A palletizing robot's base stands on a faced steel top, 870 mm square, with M20 threads at (±370, ±370), (±370, ±225) and (±225, ±370) mm from the swing axis. Heights count from that face. The base holds the swing reducer, whose body is 480 mm across and whose 570 mm flange, with sixteen M16 screws on a 526 mm circle, sits at 225 mm. On top, at 317 mm, lies a stop ring with eight M10 screws on a 712 mm circle; a table turns above 335 mm. A 60 mm stop post, 400 mm from the axis and, seen from above, 82.5° counter-clockwise from the connector plate, is struck with 110 kN at 350 mm. Cables enter through a 356 × 176 mm connector plate, centred 435 mm out and 130 mm up, and run down through the open bottom. The reducer is greased through an M6 thread in the base's side, 273 mm up, and an M8 screw beside the connector plate earths the base. The arm tilts the base with 30 kN m and twists it with 17.5 kN m. The hall is wet; 100 are needed a year.

A drum on a square foot, with an inner shelf, windows and a post socket, calls for cores, so I choose sand-cast ductile iron; 100 a year justify the pattern. The drum is 782 mm across at the foot, with a 21 mm wall that the draft thins to 17 mm under the shelf and 15 mm under the top lip. Away from the windows, 30 kN m give only 3 MPa at the foot and 4 MPa under the shelf, so strength does not set the wall. The shelf is 32 mm thick, two diameters of thread for the M16 screws. At the foot, 30 kN m over 740 mm is 41 kN, or 10 kN for each of the four M20 in a row; raised pads 41 mm high take their heads. The post asks more locally: 110 kN × 0.24 m = 26 kN m at the mouth of its socket, which is therefore 110 mm deep and joined to foot and drum. Two hatches, one at the side and one behind, give hands access to cables and reducer. Seats are faced and bored after casting, with 4 mm of stock.

The model, in build123d:

```python
"""Base."""

import math
from collections import namedtuple
from build123d import *

UP = (0, 0, 1)
DOWN = (0, 0, -1)
AHEAD = (1, 0, 0)
FAR = (0, 1, 0)
CUT = Mode.SUBTRACT
Holes = namedtuple("Holes", "spots out d depth kind through", defaults=("drill", False))
Seat = namedtuple("Seat", "at out d depth free lead span", defaults=(0, 0, True, 0))
Turned = namedtuple("Turned", "outside inside", defaults=((),))
Reducer = namedtuple("Reducer", "length body flange flange_z output discs_z pins pin posts post post_circle bore lid")


def polar(length, angle):
    return Vector(length, 0).rotate(Axis.Z, angle)


def circle_of(angles, d, z=0, at=(0, 0)):
    """Points on a bolt circle: so many at even steps, or at the angles listed."""
    angles = [360 * k / angles for k in range(angles)] if isinstance(angles, int) else angles
    return [level(at, z) + polar(d / 2, a) for a in angles]


def corners_of(wide, high, z=0, at=(0, 0)):
    return [level(at, z) + Vector(i * wide / 2, j * high / 2) for i, j in ((1, 1), (-1, 1), (-1, -1), (1, -1))]


def both_sides(half, across="y"):
    """The corners of half an outline, and their mirror image."""
    return [*half, *(((x, -y, *r) if across == "y" else (-x, y, *r)) for x, y, *r in reversed(half))]


def level(at, z):
    return Vector(*tuple(at)[:2], z)


def upright(origin, out):
    """The plane of a wall that looks along out, with its y upward."""
    return Plane(origin, x_dir=Vector(UP).cross(Vector(out)), z_dir=out)


def radial(radius, angle, z):
    """The plane of a spot on an upright drum."""
    return upright(level(polar(radius, angle), z), polar(1, angle))


def holes_in(plane, spots, *sizes):
    return Holes([plane.from_local_coords(Vector(p)) for p in spots], tuple(plane.z_dir), *sizes)


def steps(z, *rows):
    """Corners of a stepped shaft or bore from z on; a row is (diameter, the z at which it ends)."""
    starts = [z, *(end for _, end in rows)]
    return [corner for (d, end), start in zip(rows, starts) for corner in ((d, start), (d, end))]


STOCK = 4
DRAFT = 1.2
EDGE = 0.6
BREAK, HAND_WINDOW = 0.4, 100  # cut edges are broken by so much, round outlines and in windows from this width on
FACED = 32  # thickness of the turning table, whose lugs strike the stop post
CLEAR = {3: 3.4, 4: 4.5, 5: 5.5, 6: 6.6, 8: 9, 10: 11, 12: 13.5, 16: 17.5, 20: 22}
TOOLING = 8  # holes by which the casting is screwed to the milling machine's table
DIAGONALS = (45, 135, 225, 315)
CENTRE = [(0, 0)]
SWING_REDUCER = Reducer(200, 480, 570, (75, 115), 430, (70, 130), 48, 12, 12, 40, 300, 90.2, 0)
SPIGOT_PLAY = 0.15
GREASE_NIPPLE_D = 6  # thread, major diameter
PLATE_SIDE = 870
PLATE_H = 35
BASE_BOLTS = corners_of(740, 740) + corners_of(740, 450) + corners_of(450, 740)
FOOT_PAD, FOOT_PADS, FOOT_PAD_Z = (240, 240, 35), corners_of(600, 600), PLATE_H + 6
DRUM_D, DRUM_H, DRUM_BORE, DRUM_MOUTH, DRUM_LIP = 782, 317, 740, 660, 24
TABLE_Z = 335
PILOT_DEPTH = 5
SHELF_Z, SHELF_T = TABLE_Z + PILOT_DEPTH - SWING_REDUCER.flange_z[1], 32
PANEL = upright((PLATE_SIDE / 2, 0, 130), AHEAD)
PANEL_BOX = (384, 232)
PANEL_WINDOW = (320, 120)
PANEL_WALL = 24  # the sill under the window is cored out to this wall, down to the foot plate
PANEL_SPOTS = corners_of(338, 158) + [Vector(0, 79), Vector(0, -79)]
EARTH_PAD = upright((410, PANEL_BOX[0] / 2, 130), FAR)
HATCH_OUT, HATCH_ANGLES = 402, (-90, 180)
HATCHES = [radial(HATCH_OUT, angle, 122) for angle in HATCH_ANGLES]
HATCH_BOX = (212, 202)
HATCH_WINDOW = (150, 104)
HATCH_SPOTS = corners_of(178, 126)
RING_SPOTS = circle_of(range(15, 360, 45), 712)
STOP_CIRCLE = 800
STOP_ANGLE = 82.5
STOP_AT = polar(STOP_CIRCLE / 2, STOP_ANGLE)
STOP_D = 60
STOP_SLEEVE = (47, 58, 30)
STOP_SCREW_L = 25
STOP_FLAT, STOP_BOSS = (368, 22), (454, 170, 110)  # the drum's flat behind the post, and its wall; the socket's outer face, width and height
STOP_POST = Turned(steps(0, (STOP_D - SPIGOT_PLAY, TABLE_Z), (STOP_SLEEVE[0] + 1, TABLE_Z + FACED)))
GREASE_INLET = radial(386, -64, 273)
SINK_D = 22.4  # ISO 10642 M10
SWING_CASE_SPOTS = circle_of(16, 526)
BASE_SEATS = [Seat((0, 0, DRUM_H), UP, DRUM_D + 10, 0, DRUM_MOUTH), Seat((0, 0, SHELF_Z), UP, SWING_REDUCER.flange + 10, 0, SWING_REDUCER.body - 2 * STOCK),
              Seat((0, 0, SHELF_Z), UP, SWING_REDUCER.body, SHELF_T + 1, SWING_REDUCER.body - 2 * STOCK),
              Seat(STOP_AT, DOWN, STOP_D, STOP_BOSS[2] + 1, STOP_D - 2 * STOCK, False, STOP_BOSS[2])]
BASE_HOLES = {
    "tooling": Holes(circle_of(DIAGONALS, 620, SHELF_Z + STOCK), UP, TOOLING, SHELF_T + STOCK, "drill", True),
    "foot": Holes([level(p, FOOT_PAD_Z) for p in BASE_BOLTS], UP, CLEAR[20], FOOT_PAD_Z, "drill", True),
    "reducer": Holes([level(p, SHELF_Z) for p in SWING_CASE_SPOTS], UP, 16, SHELF_T, "tap", True),
    "ring": Holes([level(p, DRUM_H) for p in RING_SPOTS], UP, 10, DRUM_LIP, "tap", True),
    "stop": holes_in(radial((STOP_CIRCLE + STOP_POST.outside[0][0]) / 2 + STOP_SCREW_L, STOP_ANGLE, STOP_BOSS[2] / 2), CENTRE, 12, STOP_SCREW_L + 1, "tap", True),
    "grease": holes_in(GREASE_INLET, CENTRE, GREASE_NIPPLE_D, 16.2, "tap", True),
    "panel": holes_in(PANEL, PANEL_SPOTS, 6, 14, "tap"),
    "earth": holes_in(EARTH_PAD, [(0, 0)], 8, 20, "tap"),
    "near hatch": holes_in(HATCHES[0], HATCH_SPOTS, 6, 14, "tap"),
    "rear hatch": holes_in(HATCHES[1], HATCH_SPOTS, 6, 14, "tap"),
}


def outline(corners):
    """A sketch through corners (x, y) or (x, y, radius)."""
    points = [tuple(c)[:2] for c in corners]
    if sum(a[0] * b[1] - a[1] * b[0] for a, b in zip(points, points[1:] + points[:1])) < 0:
        points.reverse()
    with BuildSketch() as sketch:
        Polygon(*points, align=None)
        for x, y, radius in (c for c in corners if len(c) > 2):
            fillet(sketch.vertices().sort_by_distance((x, y, 0))[0], radius)
    return sketch.sketch


def oblong(wide, high, radius=0, at=(0, 0)):
    return outline([(p.X, p.Y, radius) if radius else (p.X, p.Y) for p in corners_of(wide, high, 0, at)])


def prism(sketch, z0, z1, plane=Plane.XY, mode=Mode.ADD):
    return extrude(plane.offset(z0) * sketch, amount=z1 - z0, dir=plane.z_dir, mode=mode)


def rounds(d, z0, z1, spots=((0, 0),), plane=Plane.XY, mode=Mode.ADD):
    with Locations(*[plane.location * Pos(level(p, (z0 + z1) / 2)) for p in spots]):
        Cylinder(d / 2, abs(z1 - z0), mode=mode)


def boss(d, z0, z1, at=(0, 0), parting=0, plane=Plane.XY, edge=3):
    """A cast boss with rounded edges, d across at the parting and drafted from there."""
    ends = [(d / 2 - abs(z - parting) * math.tan(math.radians(DRAFT)), z, edge) for z in (z0, z1)]
    waist = [(d / 2, parting)] if z0 < parting < z1 else []
    place = plane.location * Pos(level(at, 0))
    revolve(place * (Plane.XZ * outline([(0, z0), ends[0], *waist, ends[1], (0, z1)])), Axis.Z.located(place))


def drill(*patterns):
    mouths = [(holes, Plane(p, z_dir=holes.out)) for holes in patterns for p in holes.spots]
    if mouths:
        add([Solid.make_cylinder(holes.d / 2, holes.depth + 1, mouth.offset(-holes.depth)) for holes, mouth in mouths], mode=CUT)
    if sunk := [mouth.location for holes, mouth in mouths if holes.kind == "sink"]:
        with Locations(*sunk):
            Cone(0, SINK_D / 2, SINK_D / 2, align=(Align.CENTER, Align.CENTER, Align.MAX), mode=CUT)


def mill(seats):
    add([Solid.make_cylinder(seat.d / 2, seat.depth + STOCK + 1, Plane(seat.at, z_dir=seat.out).offset(-seat.depth)) for seat in seats], mode=CUT)
    add([Solid.make_cone(seat.d / 2 - EDGE, seat.d / 2 + 2 * EDGE, 3 * EDGE, Plane(seat.at, z_dir=seat.out).offset(-2 * EDGE)) for seat in seats if seat.depth and seat.lead], mode=CUT)


def rims(piece, z, window=math.inf):
    """The outlines of a piece's level faces at z, and their windows from that mean width on."""
    faces = piece.faces().filter_by(GeomType.PLANE).filter_by(Axis.Z).filter_by(lambda face: abs(face.center().Z - z) < 0.01)
    return [wire for face in faces for wire in (face.outer_wire(), *face.inner_wires().filter_by(lambda inner: inner.length >= math.pi * window))]


def break_edges(wires):
    chamfer([edge for wire in wires for edge in wire.edges()], BREAK)


def boss_rims(piece, seats):
    """The outlines of a piece's faced bosses."""
    return [ShapeList(rims(piece, seat.at.Z)).sort_by_distance(seat.at)[0] for seat in seats if not seat.depth]


def machined(body, room, seats, holes, broken=False):
    """A casting less its cores, with its seats milled and its holes drilled."""
    with BuildPart() as piece:
        add(body)
        add(room, mode=CUT)
        mill(seats)
        drill(*holes.values())
        if broken:
            break_edges(boss_rims(piece, seats))
    return piece.part


def beyond_stop(flat):
    """What a flat on the stop post's side takes off the drum."""
    return Rot(0, 0, STOP_ANGLE) * outline(both_sides([(flat, DRUM_D / 4), (STOP_CIRCLE / 2, DRUM_D / 4)]))


def base_plans():
    """The outlines of the foot plate and of the stop post's socket."""
    return oblong(PLATE_SIDE + 2, PLATE_SIDE + 2, 24), Rot(0, 0, STOP_ANGLE) * outline(both_sides([(DRUM_MOUTH / 2, STOP_BOSS[1] / 2), (STOP_BOSS[0], STOP_BOSS[1] / 2, 40)]))


def base_body():
    foot, socket = base_plans()
    with BuildPart() as body:
        extrude(Plane.XY.offset(-STOCK) * foot, PLATE_H + STOCK, taper=DRAFT)
        boss(DRUM_D, 0, DRUM_H + STOCK)
        fillet(body.edges().filter_by(GeomType.CIRCLE).filter_by(lambda e: abs(e.center().Z - PLATE_H) < 0.01 and e.radius > DRUM_BORE / 2), 8)
        for at in FOOT_PADS:
            extrude(Plane.XY.offset(PLATE_H) * oblong(*FOOT_PAD, at), FOOT_PAD_Z - PLATE_H, taper=10)
        for wall, (wide, high) in ((PANEL, PANEL_BOX), (HATCHES[0], HATCH_BOX), (HATCHES[1], HATCH_BOX)):
            low, top = PLATE_H / 2 - wall.origin.Z, high - wall.origin.Z
            prism(outline(both_sides([(wide / 2, low), (wide / 2, top, 12)], "x")), -wide / 3, 0, wall)
        extrude(Plane.XY.offset(STOP_BOSS[2]) * beyond_stop(STOP_FLAT[0]), DRUM_H, taper=-DRAFT, mode=CUT)
        extrude(Plane.XY.offset(-STOCK) * socket, STOP_BOSS[2] + STOCK, taper=DRAFT)
    return body.part


def base_room():
    bore, mouth, shelf = DRUM_BORE / 2, DRUM_MOUTH / 2, SWING_REDUCER.body / 2 - STOCK
    with BuildPart() as room:
        revolve(Plane.XZ * outline([(0, -2 * STOCK), (bore, -2 * STOCK), (bore, SHELF_Z - SHELF_T, 8), (shelf, SHELF_Z - SHELF_T), (shelf, SHELF_Z + STOCK), (bore, SHELF_Z + STOCK, 8),
                                    (bore, DRUM_H - DRUM_LIP, 6), (mouth, DRUM_H - DRUM_LIP), (mouth, DRUM_H + 2 * STOCK), (0, DRUM_H + 2 * STOCK)]), Axis.Z)
        prism(beyond_stop(STOP_FLAT[0] - STOP_FLAT[1]), -STOCK, DRUM_H, mode=CUT)
        rounds(STOP_D - 2 * STOCK, -2 * STOCK, STOP_BOSS[2] + STOCK, [STOP_AT])
        for wall, window in ((PANEL, PANEL_WINDOW), (HATCHES[0], HATCH_WINDOW), (HATCHES[1], HATCH_WINDOW)):
            prism(oblong(*window, 12), -window[0] / 2, STOCK, wall)
        prism(outline(both_sides([(PANEL_WINDOW[0] / 2, PLATE_H - STOCK - PANEL.origin.Z, 12), (PANEL_WINDOW[0] / 2, 0)], "x")), -PANEL_WINDOW[0] / 2, -PANEL_WALL, PANEL)
    return room.part


with BuildPart() as burr:
    rounds(2 * PLATE_SIDE, 0, BREAK)
    for plan in base_plans():
        extrude(Plane.XY.offset(BREAK) * plan, -BREAK, taper=45, mode=CUT)
with BuildPart() as base:
    add(machined(base_body(), base_room(), BASE_SEATS, BASE_HOLES))
    split(bisect_by=Plane.XY)
    break_edges(rims(base, 0, HAND_WINDOW)[1:] + rims(base, DRUM_H, HAND_WINDOW))
    add(burr.part, mode=CUT)

result = base.part
```
